Design the upper housing of a small servo, which also mounts it. Heights are from the servo's underside, x from its middle. It seats on the body at z = 17.3, drawn down by four 1.4 mm screws at x = ±13.1, y = ±4.4, whose tips reach z = 20.9. The body is 28.9 x 11.6 mm there. A lip on it, 1 mm high, 26.98 x 9.68 mm over its outer faces and notched round the screws, enters the cover at both ends (x below -4.6 and above 7.4) and sets its place.

At x = 4.7 it holds a 6 x 10 x 3 ball bearing, underside at z = 26.75, loaded sideways with up to 230 N; a 6 mm shaft passes out. Below the bearing turns a 10.16 mm wheel, z = 22.3 to 26.6. Gear pins end at x = -1.9, z = 28.4 (1.5 mm) and x = -7.6, z = 24.6 (0.8 mm); their gears, up to 9.8 mm across, reach z = 26.5 and 22.25.

The mounting face is at z = 19.3, with 2 mm screws in 4.5 mm grommets at x = ±17.9. No point may be wider than 12.2 mm. We need 100,000 a year, from moulds without slides.

The bearing load has to reach the mounting screws, so seat and ears belong in one piece. Glass-filled nylon, PA6-GF30, is stiff and moulds in a two-plate tool parted under the ears.

The roof follows the gears: 25.5 mm high over the short pin, 28.7 round the long one with a pip to 29.2 over its end, and a boss to 30.7 round the bearing. The hump's 6.25 mm radius would pass the sides, so it is cut flush with them. Beside the 10.16 mm wheel about 0.6 mm of wall remains, the price of keeping the sides in line with the body: the cover is 11.7 mm wide, and the width limit would allow 0.25 mm more on each side.

The bearing seat is 9.98 mm, a light press, with 0.1 mm left above the bearing so that closing the case doesn't load the balls. Blind sockets steady both pin ends. The ears are 1.9 mm thick, and their 4.5 mm holes open outward through 2.6 mm slots, so grommets slide in. The screws form their threads in 1.15 mm pilots.

CAD program (CadQuery, mm):

```python
"""Top cover."""

import math
import cadquery as cq

CASE_L, CASE_W, CORNER_R = 29, 11.7, 1.2
WALL = 1
DRAFT = 0.5
LEAD_IN = 0.3
TOP_SEAM_Z = 17.3
SHOULDER_Z, HUMP_Z, PIP_Z, BOSS_Z = 25.5, 28.7, 29.2, 30.7
EAR_Z, EAR_T, EAR_SPAN, EAR_R = 19.3, 1.9, 40.3, 0.9
EAR_PITCH, EAR_HOLE_D, EAR_SLOT_W = 35.8, 4.5, 2.6
HUMP_WIDE_R, HUMP_NOSE_R, BOSS_D, PIP_D, SHAFT_HOLE_D = 6.25, 4.55, 11.6, 2.2, 6.1
LABEL_X, LABEL_L, LABEL_W, LABEL_R, LABEL_DEPTH = -10.6, 6.2, 10.1, 0.9, 0.2
DIMPLE_D, DIMPLE_DEPTH, NUB_D = 1.4, 0.1, 0.6
EDGE_R = 0.2
BLEND_R = 0.15
SEAM_BREAK = 0.08
PARTING_STEP = 0.02
SCREW_X = 13.1
SCREW_Y = 4.4
SCREW_HOLE_D, SCREW_PILOT_D, COLUMN_R = 1.5, 1.15, 1.55
SCREWS = [(i * SCREW_X, j * SCREW_Y) for i in (-1, 1) for j in (-1, 1)]


class Gear:
    """Involute spur teeth; topping is taken off the outside diameter."""

    def __init__(self, module, teeth, shift, topping=0):
        self.pitch_d = module * teeth
        self.tip_d = self.pitch_d + 2 * module * (1 + shift) - topping


SECOND_PINION, THIRD_WHEEL = Gear(0.2, 9, 0.5, 0.05), Gear(0.2, 48, -0.5)
OUTPUT_WHEEL = Gear(0.3, 32, -0.075)
GEAR_ROOM = 0.15
OUTPUT_ROOM = 0.08
OUTPUT_X, PIN_X = 4.7, -1.9
SHORT_PIN_X = PIN_X - (SECOND_PINION.pitch_d + THIRD_WHEEL.pitch_d) / 2
FIRST_Z = 16.4
FIRST_H = 3.6
SECOND_Z = 18.9
SECOND_H = 3.35
THIRD_Z = FIRST_Z + FIRST_H
THIRD_H = 6.5
MAIN_PIN_D = 1.5
MAIN_PIN_L = 12.5
MAIN_PIN_Z = 15.9
SHORT_PIN_D = 0.8
SHORT_PIN_L = 6.8
SHORT_PIN_Z = 17.8
PIN_CHAMFER = 0.15
THRUST_D = 2.6
END_FLOAT = 0.15
COLLAR_D = 6.8
UPPER_BEARING = (6, 10, 3)
UPPER_BEARING_Z = 26.75
SEAT_GRIP = 0.02
RING_RELIEF = 0.05
BOSS_ROOF_Z = UPPER_BEARING_Z + UPPER_BEARING[2] + 0.1  # the case closes without loading the balls


def lean(height, angle=DRAFT):
    return height * math.tan(math.radians(angle))


def rounded(length, width, r):
    """A rectangle with round corners."""
    return cq.Workplane().rect(length - 2 * r, width - 2 * r).offset2D(r).val()


def case_outline(inset=0):
    return rounded(CASE_L - 2 * inset, CASE_W - 2 * inset, max(CORNER_R - inset, 0.4))


def egg(wide_r, nose_r, wide_x=OUTPUT_X):
    """Two circles, the nose on the main pin and the wide one on the output or at wide_x, and their tangents."""
    slant = math.pi / 2 + math.asin((wide_r - nose_r) / (wide_x - PIN_X))
    c, s = math.cos(slant), math.sin(slant)
    return (
        cq.Workplane()
        .moveTo(wide_x + wide_r * c, -wide_r * s)
        .threePointArc((wide_x + wide_r, 0), (wide_x + wide_r * c, wide_r * s))
        .lineTo(PIN_X + nose_r * c, nose_r * s)
        .threePointArc((PIN_X - nose_r, 0), (PIN_X + nose_r * c, -nose_r * s))
        .close()
        .val()
    )


def drafted(outline, z0, z1, angle=DRAFT):
    """An outline drawn from z0 to z1, narrowing by the mould's draft."""
    return cq.Workplane().add(outline.translate(cq.Vector(0, 0, z0))).toPending().extrude(z1 - z0, taper=angle)


def disc(x, d, z0, z1, angle=DRAFT):
    """A circle drawn from z0 to z1, narrowing by the mould's draft."""
    height = abs(z1 - z0)
    direction = cq.Vector(0, 0, 1 if z1 > z0 else -1)
    return cq.Workplane(
        obj=cq.Solid.makeCone(d / 2, d / 2 - lean(height, angle), height, cq.Vector(x, 0, z0), direction)
    )


def eased(body):
    """The body with the edges of its top face rounded."""
    return body.faces(">Z").edges().fillet(EDGE_R)


def footed(footing, prism):
    """A prism standing on its footing, with a blend round its foot."""
    body = footing.union(prism)
    foot = body.faces("|Z").faces(">Z[1]").val().innerWires()[0]
    return body.newObject(foot.Edges()).fillet(BLEND_R)


def blended(outline, z0, z1):
    """An outline drawn up from the face at z0, with a blend round its foot and a footing under that face."""
    footing = drafted(outline.offset2D(BLEND_R + 0.02)[0], z0, z0 - WALL / 2, 0)
    return footed(footing, drafted(outline, z0, z1))


def turned(profile):
    """A solid of revolution about z from its (diameter, z) corners."""
    return cq.Workplane("XZ").polyline([(d / 2, z) for d, z in profile]).close().revolve(360, (0, 0, 0), (0, 1, 0))


def socket(x, d, mouth_z, floor_z):
    """A blind hole for a pin, with a lead-in, and a floor that follows the pin's chamfer."""
    edge = PIN_CHAMFER if floor_z > mouth_z else -PIN_CHAMFER
    return turned([
        (0, mouth_z), (d + 2 * PIN_CHAMFER, mouth_z), (d, mouth_z + edge),
        (d, floor_z - edge), (d - 2 * PIN_CHAMFER, floor_z), (0, floor_z),
    ]).translate((x, 0, 0))


ceiling_z, socket_z = THIRD_Z + THIRD_H + END_FLOAT, SECOND_Z + SECOND_H + END_FLOAT
gear_r, mouth = OUTPUT_WHEEL.tip_d / 2 + OUTPUT_ROOM, 2 * lean(UPPER_BEARING_Z - TOP_SEAM_Z)
ears = rounded(EAR_SPAN, CASE_W, EAR_R)
ear_slot = drafted(cq.Workplane().rect(EAR_HOLE_D, EAR_SLOT_W).val(), EAR_Z + EAR_T, EAR_Z)
ear_hole = disc(EAR_PITCH / 2, EAR_HOLE_D, EAR_Z + EAR_T, EAR_Z).union(
    ear_slot.translate(((EAR_PITCH + EAR_HOLE_D) / 2, 0, 0))
)
label = rounded(LABEL_L, LABEL_W, LABEL_R)
pip = egg(PIP_D / 2, PIP_D / 2, PIN_X + PIP_D)
sides = drafted(case_outline(), EAR_Z, BOSS_Z + 1)
shoulder = blended(case_outline(lean(EAR_T)), EAR_Z + EAR_T, SHOULDER_Z).intersect(drafted(ears, EAR_Z, BOSS_Z))
hump = blended(egg(HUMP_WIDE_R, HUMP_NOSE_R), SHOULDER_Z, HUMP_Z).intersect(sides)
boss_footing = cq.Workplane(origin=(OUTPUT_X, 0, HUMP_Z)).circle(BOSS_D / 2 + BLEND_R + 0.02).extrude(-WALL / 2)
boss = eased(footed(boss_footing, disc(OUTPUT_X, BOSS_D, HUMP_Z, BOSS_Z))).intersect(sides)

# The inside of the case, with a screw column standing in each corner
room = drafted(cq.Workplane().rect(CASE_L - 2 * WALL, CASE_W - 2 * WALL).val(), TOP_SEAM_Z, SHOULDER_Z - WALL)
column_top_r = COLUMN_R + lean(SHOULDER_Z - WALL - TOP_SEAM_Z)
column = drafted(
    rounded(2 * (column_top_r + WALL), 2 * (column_top_r + WALL), column_top_r), SHOULDER_Z - WALL, TOP_SEAM_Z
)
for i in (-1, 1):
    for j in (-1, 1):
        room = room.cut(column.translate((i * (SCREW_X + WALL), j * (SCREW_Y + WALL), 0)))
room = (
    room.cut(disc(SHORT_PIN_X, THRUST_D + 0.3, SHOULDER_Z - WALL, socket_z))
    .union(disc(PIN_X, THIRD_WHEEL.tip_d + 2 * GEAR_ROOM + mouth / 2, TOP_SEAM_Z, socket_z))
    .union(
        disc(OUTPUT_X, 2 * gear_r + mouth, TOP_SEAM_Z, UPPER_BEARING_Z)
        .cut(disc(PIN_X, THRUST_D, UPPER_BEARING_Z, ceiling_z))
    )
    .union(
        drafted(egg(gear_r - 0.4, HUMP_NOSE_R - WALL), SHOULDER_Z - WALL, HUMP_Z - WALL)
        .cut(drafted(egg(gear_r + 0.5, THRUST_D / 2 + 0.4), HUMP_Z - WALL, ceiling_z))
    )
)

# The mould parts under the ears, where it leaves a fine step; hump and boss are cut flush with the sides
skirt = drafted(case_outline(PARTING_STEP), EAR_Z, TOP_SEAM_Z).faces("<Z").edges().chamfer(SEAM_BREAK)
cover = (
    eased(drafted(ears, EAR_Z, EAR_Z + EAR_T))
    .union(eased(shoulder))
    .union(skirt)
    .union(eased(hump))
    .union(boss)
    .union(eased(blended(pip, HUMP_Z, PIP_Z)))
    .cut(ear_hole)
    .cut(ear_hole.rotate((0, 0, 0), (0, 0, 1), 180))
)

# Label recess, with a dimple in its middle
label_z = SHOULDER_Z - LABEL_DEPTH
dimple = turned([(NUB_D, label_z), (DIMPLE_D, label_z), (NUB_D + DIMPLE_DEPTH, label_z - DIMPLE_DEPTH)])
cover = (
    cover.cut(drafted(label, SHOULDER_Z, label_z, 30).translate((LABEL_X, 0, 0)))
    .cut(dimple.translate((LABEL_X, 0, 0)))
    .cut(disc(OUTPUT_X, SHAFT_HOLE_D, BOSS_ROOF_Z, BOSS_Z))
    .cut(room)
)

# Bearing seat, relieved over the inner ring, pin sockets and screw pilots
seat_d = UPPER_BEARING[1] - SEAT_GRIP
seat = turned([
    (0, ceiling_z), (seat_d + 0.2, ceiling_z), (seat_d + 0.2, UPPER_BEARING_Z),
    (seat_d, UPPER_BEARING_Z + LEAD_IN), (seat_d, BOSS_ROOF_Z), (0, BOSS_ROOF_Z),
])
cover = (
    cover.cut(seat.translate((OUTPUT_X, 0, 0)))
    .cut(disc(OUTPUT_X, COLLAR_D + 1, BOSS_ROOF_Z, BOSS_ROOF_Z + RING_RELIEF, 30))
    .cut(socket(PIN_X, MAIN_PIN_D, ceiling_z, MAIN_PIN_Z + MAIN_PIN_L + 0.1))
    .cut(socket(SHORT_PIN_X, SHORT_PIN_D, socket_z, SHORT_PIN_Z + SHORT_PIN_L + 0.1))
    .faces("<Z")
    .workplane(origin=(0, 0, TOP_SEAM_Z))
    .pushPoints(SCREWS)
    .cskHole(SCREW_PILOT_D, SCREW_HOLE_D, 60, SHOULDER_Z - 2 * WALL - TOP_SEAM_Z)
)

result = cover
```
